The wrist motor of a candy-making arm hangs behind the forearm and needs a cover against sugar dust and damp. Take the joint's axis and the forearm's rear face as datum. Housing and gearbox are 42 mm in diameter, followed by a motor 42 mm square whose back is 91 mm from the datum face. A sensor near the forearm reaches 22 mm from the axis. The motor's back has two M3 threads, 13 mm off the axis in both directions, on one diagonal. At the forearm, the cover closes round a foam gasket 49.8 mm square and 4 mm thick. A 12 mm conduit and a 6.5 mm lead enter from behind through rubber grommets made for 16 mm holes in a 2 mm panel. Their cores need at least 12 mm behind the motor to part. Customers see it through a window; 1,200 are built yearly.

A deep, closed box that is seen from outside, 1,200 times a year, suits injection moulding in ABS. The grommets want a 2 mm panel, so I keep the walls at 2 mm throughout.

The mouth is 54 mm square outside and 50 mm inside. Round a gasket of 49.8 mm it leaves up to 0.1 mm free on each side, so the foam is not squeezed and dust and damp get past it. I therefore ask the gasket's designer for 51 mm square with 8.5 mm corners and a 41 mm hole. The mouth squeezes that by (51 - 50) / 2 = 0.5 mm a side, and it grips the 42 mm housing: at its narrowest, foam 5 mm wide fills a gap of 4 mm. The box is 106.5 mm long and narrows by 1° a side so that it leaves the mould. At the motor's back there is still about 2.4 mm beside the motor, enough for the sensor's thin lead.

Two hollow bosses, 14 mm long, stand on the motor's back and take the M3 screws, so the cover is held by the motor and the forearm needs no holes. The same 14 mm is the room where the cores part. The 16 mm grommet holes sit on the other diagonal, clear of the bosses. The end's outer edges are rounded by 4 mm, the long corners by 10 mm.

The model, in FreeCAD:

```python
"""Wrist cover. Its mouth is at z = 0, 0.5 mm behind the forearm's rear face; z runs to the rear along the joint's axis."""

import math
import FreeCAD as App
import Part
from FreeCAD import Vector

CLEAR = {3: 3.4, 4: 4.5, 5: 5.5, 6: 6.6, 8: 9}  # clearance holes by thread
SMALL = dict(body=42, bearing=(15, 24, 5), seal=(21, 3), nose=25, collar=17.5, spigot=12, key=4, keys=(0,), shaft=8, feather=(3, 14), screw=3, square=24, sensor=13)
COLLAR_L = 8
PILOT_L = 2
TILT_DRIVE = (SMALL, 38, 32, 30)
COVER_W, COVER_R, COVER_WALL, COVER_ROOM, DRAFT = 54, 10, 2, 14, 1
MOTOR_BACK, COVER_PORTS, COVER_PORT_D = [(-13, 13), (13, -13)], [(-9.5, -9.5), (9.5, 9.5)], 16


def span(u0, u1, v0, v1, z, r, grow=0):
    """A rounded rectangle between its four sides, at height z."""
    u0, u1, v0, v1, r = u0 - grow, u1 + grow, v0 - grow, v1 + grow, r + grow
    up = Vector(0, 0, 1)
    return Part.Wire([
        Part.makeCircle(r, Vector(u1 - r, v1 - r, z), up, 0, 90),
        Part.makeLine(Vector(u1 - r, v1, z), Vector(u0 + r, v1, z)),
        Part.makeCircle(r, Vector(u0 + r, v1 - r, z), up, 90, 180),
        Part.makeLine(Vector(u0, v1 - r, z), Vector(u0, v0 + r, z)),
        Part.makeCircle(r, Vector(u0 + r, v0 + r, z), up, 180, 270),
        Part.makeLine(Vector(u0 + r, v0, z), Vector(u1 - r, v0, z)),
        Part.makeCircle(r, Vector(u1 - r, v0 + r, z), up, 270, 360),
        Part.makeLine(Vector(u1, v0 + r, z), Vector(u1, v1 - r, z)),
    ])


def housing_length(j):
    return 1 + 2 * j["bearing"][2] + COLLAR_L + PILOT_L


def drafted(z0, z1, grow=0):
    """A block that narrows by the mould's draft on its way from z0 to z1."""
    half = COVER_W / 2
    inset = abs(z1 - z0) * math.tan(math.radians(DRAFT))
    start = span(-half, half, -half, half, z0, COVER_R, grow)
    end = span(-half, half, -half, half, z1, COVER_R, grow - inset)
    return Part.makeLoft([start, end], True, True)


def round_top(shape, z, r):
    """Fillets the edges that lie at height z."""
    return shape.makeFillet(r, [e for e in shape.Edges if abs(e.CenterOfMass.z - z) < 0.001])


def cover_length(drive):
    return housing_length(drive[0]) + drive[1] + drive[2] - 0.5 + COVER_ROOM + COVER_WALL


def cover_skin(drive):
    length = cover_length(drive)
    return round_top(drafted(0, length), length, 4)


drive = TILT_DRIVE

floor = cover_length(drive) - COVER_WALL
room = round_top(drafted(0, floor, -COVER_WALL), floor, 2)
cover = cover_skin(drive).cut(room)

# bosses that seat on the motor
bosses = [Part.makeCone(3.3, 3.5, COVER_ROOM, Vector(x, y, floor - COVER_ROOM)) for x, y in MOTOR_BACK]
cover = cover.fuse(bosses).removeSplitter()

holes = [
    Part.makeCone(CLEAR[3] / 2 + 0.2, CLEAR[3] / 2, COVER_ROOM + COVER_WALL, Vector(x, y, floor - COVER_ROOM))
    for x, y in MOTOR_BACK
]
ports = [Part.makeCylinder(COVER_PORT_D / 2, COVER_WALL, Vector(x, y, floor)) for x, y in COVER_PORTS]
cover = cover.cut(holes + ports).removeSplitter()

result = cover
Part.show(result)
```
